If the software limit fails, this pin stops a robot's shoulder. It is meant to be sacrificed.

Datum: the inner face of the fixed plate, z toward the moving arm. The pin is held in a steel bush with a 10 mm bore from z −30 to −10, opened to 17 mm from there to z 0. In the arm, 50 mm from the axis, is a curved groove 12 mm wide, from z 1 to z 11, with solid ends.

Gentle touches should meet a polyurethane sleeve first: 11.6 mm outside, 5.8 mm bore, 3.5 mm long, carried by the pin.

The drive can push with 204 N m, and the pin must stay straight under that. At full speed about 45 J arrive, reducer and rotor included. The pin must absorb them within 4.4 mm of travel at the groove and must not snap.

150 a year, plus spares.

Two loads set the diameter. The drive gives 204 / 0.05 = 4.1 kN. The head meets the groove's end from z 4, and the pin is held from z −10, so the lever is 14 mm. A 10 mm pin then sees 4080 x 14 / 99 = 580 MPa and stays straight.

In a crash it should bend. At a flow stress of 900 MPa it gives way at about 10.7 kN, and 45 J / 10.7 kN is 4.2 mm, inside the 4.4 mm. That is close, so it needs a crash test.

Bending without snapping asks for tough steel: 42CrMo4 bar, already quenched and tempered, turned and not hardened further.

The shank is 0.03 mm over size for the press fit. The head is 11 mm, with 0.5 mm each side in the groove. Its root tapers, so that it rolls on the groove's end as the pin bends. A 6 mm tip grips the sleeve and stops 0.5 mm off the groove's floor.

CAD program (build123d, mm):

```python
"""Stop pin."""

import math
from typing import NamedTuple
from build123d import *

PX, NX, PY, NY, PZ, NZ = (Vector(v) for v in ((1, 0, 0), (-1, 0, 0), (0, 1, 0), (0, -1, 0), (0, 0, 1), (0, 0, -1)))
ON_FLOOR = (Align.CENTER, Align.CENTER, Align.MIN)
J2_RANGE = (-164, 69)
LEAD_IN = 0.5
GAP = 1
DRILL_POINT = 140
PIN_GRIP = 0.03
STOP_GROOVE = 12
STOP_HEAD = 11
STOP_HEAD_ROOT = 10
STOP_TIP = 6
STOP_PAD = 11.6
STOP_FLOAT = 0.5
OVERTRAVEL = 0.25


class Stop(NamedTuple):
    """radius and depth: of the groove; pin and bush: diameters; head and pin_set: lengths; relief: diameter and depth."""
    radius: float
    span: tuple
    depth: float
    pin: float
    head: float
    pin_set: float
    bush: float
    relief: tuple

    @property
    def ends(self):
        """Angles of the centres of the groove's ends, from the robot's rear toward its top, with the arm upright; the pin stands below the axis."""
        reach = OVERTRAVEL - math.degrees((STOP_GROOVE - STOP_PAD) / (2 * self.radius))
        return -90 + self.span[0] - reach, -90 + self.span[1] + reach

    @property
    def bush_l(self):
        return self.relief[1] + self.pin_set

    @property
    def pad_l(self):
        return self.depth - STOP_FLOAT - self.head


J2_STOP = Stop(50, J2_RANGE, 10, 10, 6, 20, 22, (17, 10))
FLAT = 0.5


def facing(at, out):
    """The plane at a point that looks toward "out"; its x lies along X, or along Y if it looks along X."""
    return Plane(at, x_dir=PY if abs(out.X) > 0.9 else PX - out * out.X, z_dir=out)


def spun(points):
    """The solid that a (radius, z) outline sweeps round Z."""
    return Solid.revolve(Face(Wire.make_polygon([(r, 0, z) for r, z in points])), 360, Axis.Z)


def drill(*groups):
    """Cuts holes; threads are plain, at their major diameter."""
    for holes in groups:
        d, depth = holes.pilot
        point = 0 if holes.kind == "flat" else d / 2 / math.tan(math.radians(DRILL_POINT / 2))
        step = [(holes.d / 2, -holes.depth), (d / 2, -holes.depth)] if d != holes.d else []
        cutter = spun([(0, 0), (holes.d / 2, 0), *step, (d / 2, -depth), (0, -depth - point)])
        add([facing(spot, holes.out).location * cutter for spot in holes.spots], mode=Mode.SUBTRACT)


class Turned(NamedTuple):
    """A lathe piece along Z: outside and inside as (diameter, from, to) steps, in rising z. The inside has diameter 0 where it is solid. groove: (diameter, from, width)."""
    outside: tuple
    inside: tuple = ()
    edge: float = 0.3
    groove: tuple = ()

    def line(self, steps, sign):
        """(radius, z) along the steps, with each outer corner chamfered. A fourth number is the diameter at which a cone ends."""
        raw = [p for d, z0, z1, *cone in steps for p in ((d / 2, z0), ((cone[0] if cone else d) / 2, z1))]
        raw = [p for k, p in enumerate(raw) if k == 0 or p != raw[k - 1]]
        ends = [(raw[0][0] - sign, raw[0][1]), *raw, (raw[-1][0] - sign, raw[-1][1])]
        points = []
        for a, p, b in zip(ends, ends[1:], ends[2:]):
            u, v = Vector(p) - Vector(a), Vector(b) - Vector(p)
            if p[0] and sign * u.normalized().cross(v.normalized()).Z > 0.9:
                size = min(self.edge, 0.4 * u.length + (a is ends[0]), 0.4 * v.length + (b is ends[-1]))
                points += [tuple(Vector(p) + w.normalized() * size)[:2] for w in (-u, v)]
            else:
                points.append(p)
        return points

    @property
    def outer(self):
        return self.line(self.outside, 1)

    @property
    def inner(self):
        return self.line(self.inside or ((0, self.outside[0][1], self.outside[-1][2]),), -1)


def turn(piece):
    """Adds a lathe piece."""
    add(spun(piece.outer + piece.inner[::-1]))
    if piece.groove:
        d, z, width = piece.groove
        add(spun([(d / 2, z), (d, z), (d, z + width), (d / 2, z + width)]), mode=Mode.SUBTRACT)


def lathe_piece(blank, *holes, flats=()):
    """flats: (shaft diameter, from, to), for set screws on the +x side."""
    with BuildPart() as part:
        turn(blank)
        drill(*holes)
        for d, z0, z1 in flats:
            with Locations((d - FLAT, 0, z0)):
                Box(d, d, z1 - z0, align=ON_FLOOR, mode=Mode.SUBTRACT)
    return part.part


def stop_pin(stop):
    """z = 0 is the fixed plate's inner face; the shank is pressed flush with its bush. The head's root is tapered, so that it rolls on the groove's end as the pin bends"""
    shank, middle, end = stop.pin + PIN_GRIP, GAP + stop.head / 2, GAP + stop.head
    return Turned(((shank, -stop.bush_l, GAP), (max(shank, STOP_HEAD_ROOT), GAP, middle, STOP_HEAD), (STOP_HEAD, middle, end), (STOP_TIP, end, end + stop.pad_l)), edge=LEAD_IN)


J2_STOP_PIN = stop_pin(J2_STOP)

result = lathe_piece(J2_STOP_PIN)
```
